The movable rail of a circuit board conveyor guides the board's rear edge and carries a chain. Datum: board edge (y = 0, outward positive), board underside (z = 0), mid-length (x = 0); mm.

- Chain: 10 wide, inner face at y 4.5. Its 3.6 mm pins reach 5 under the board and carry it
- Idlers: M6, seated at y 16.5; x ±422, z -21.7; x 130.2 and 209.8, z -61.5
- Chain slideways: M4 at x ±120 and ±360, z -12.3; x -360, -150 and 60, z -52.1
- On the outer face: motor plate, M5 at x 158 and 182, z -22 and -54; two carriers, M6 at x ±284 and ±318, z -61
- Lead-in at both ends: 3 over 12
- 897 between cabinet walls
- Load: half of a 3 kg board, 150 N chain pull
- Thin boards must not slip under the guide
- 300 a year

The section is the same from end to end, and 300 rails need about 270 m a year, so I extrude it in 6063-T6 and saw it to 894 mm.

A lip 4 mm thick guides the board. Its lower edge is 0.3 mm above the pins, too little for a board to slip under. Behind it the chain runs in a groove 11 mm wide, with 0.5 mm of play on each side. A 6 mm roof joins lip and web. A small rib at the groove's outer side reaches 5.5 mm below the board and keeps the chain from wandering.

The web is 12 mm thick, so M6 screws get two diameters of thread without nuts. All holes go straight through it and are drilled in one jig.

Both ends of the lip are milled away by 3 mm over 12 mm, which leaves 1 mm at the tip. Board edges rub along the lip, so the rail is hard anodised.

The model, in CadQuery:

```python
"""Rear rail."""

import math
import cadquery as cq

SIDES = (-1, 1)


def pair(u, v=0):
    return [(-u, v), (u, v)]


def four(u, v, about=(0, 0)):
    return [(about[0] + a * u, about[1] + b * v) for a in SIDES for b in SIDES]


def row(count, pitch, about=0):
    return [about + (k - (count - 1) / 2) * pitch for k in range(count)]


PASS_Z = 900
CHAIN_PITCH = 9.525
CHAIN_H = 9
CHAIN_W = 10
PIN_D = 3.6
CHAIN_BACK = 4.5
CHAIN_PLAY = 0.5
TEETH = 13
SPROCKET_R = CHAIN_PITCH / 2 / math.sin(math.pi / TEETH)
IDLER_X, IDLER_Z, DRIVE_X = 422, PASS_Z - PIN_D / 2 - SPROCKET_R, 170
SNUB_Z = IDLER_Z - 2 * SPROCKET_R  # two idlers lead the return run down round the drive sprocket
IDLERS = pair(IDLER_X, IDLER_Z) + [(DRIVE_X - side * 2 * SPROCKET_R, SNUB_Z) for side in SIDES]
RAIL_L, RAIL_Z, RAIL_WEB, RAIL_ROOF = 894, (828, 910), (16.5, 28.5), 6  # the web is measured outward from the board's edge
LIP_GAP, CHAIN_GUIDE, FLARE = 0.3, 5.5, (12, 3)  # lip over the pins; outer guide under them; SMEMA lead-in
STRIP_BAR = 12
WEAR_STRIPS = [(0, 780, IDLER_Z + SPROCKET_R, 4), (-150, 480, IDLER_Z - SPROCKET_R, 3)]  # middle, length, chain line, screws
MOTOR_PLATE_SCREWS = four(12, 16, (DRIVE_X, 862))
STAND_X = 326
STAND_SCREWS = [(-42, 839), (-8, 839)]


def span(size, about=0):
    return about - size / 2, about + size / 2


def rail_section():
    """As (y, z). The lip guides the board, and the groove behind it the chain."""
    low, top = (z - PASS_Z for z in RAIL_Z)
    roof, (lip, guide) = top - RAIL_ROOF, span(CHAIN_W + 2 * CHAIN_PLAY, CHAIN_BACK + CHAIN_W / 2)
    groove = [(0, LIP_GAP), (lip, LIP_GAP), (lip, roof), (guide, roof), (guide, -CHAIN_GUIDE), (RAIL_WEB[0], -CHAIN_GUIDE)]
    return [(RAIL_WEB[0], low), (RAIL_WEB[1], low), (RAIL_WEB[1], top), (0, top), *groove]


def rail_flares():
    """The lead-in at each end of the lip, from its root to the rail's end."""
    return [[(end * (RAIL_L / 2 - FLARE[0]), 0), (end * RAIL_L / 2, FLARE[1])] for end in SIDES]


def strip_screws(strip):
    x, length, chain_line, count = strip
    return [(u, chain_line - CHAIN_H / 2 - STRIP_BAR / 2) for u in row(count, (length - 60) / (count - 1), x)]


RAIL_STAND_SCREWS = [(side * (STAND_X + u), z) for side in SIDES for u, z in STAND_SCREWS]

web = RAIL_WEB[1] - RAIL_WEB[0]


def through(points, d):
    """Drills through the web, from its outer face; points are (x, z)."""
    return (
        cq.Workplane("XZ", origin=(0, RAIL_WEB[1], -PASS_Z))
        .pushPoints(points)
        .circle(d / 2)
        .extrude(web)
    )


rail = cq.Workplane("YZ").polyline(rail_section()).close().extrude(RAIL_L / 2, both=True)
for root, mouth in rail_flares():
    rail = rail.cut(
        cq.Workplane("XY").polyline([root, mouth, (mouth[0], 0)]).close().extrude(RAIL_Z[1] - PASS_Z)
    )

rail = (
    rail.cut(through(IDLERS + RAIL_STAND_SCREWS, 6))
    .cut(through(MOTOR_PLATE_SCREWS, 5))
    .cut(through([p for strip in WEAR_STRIPS for p in strip_screws(strip)], 4))
)

result = rail
```
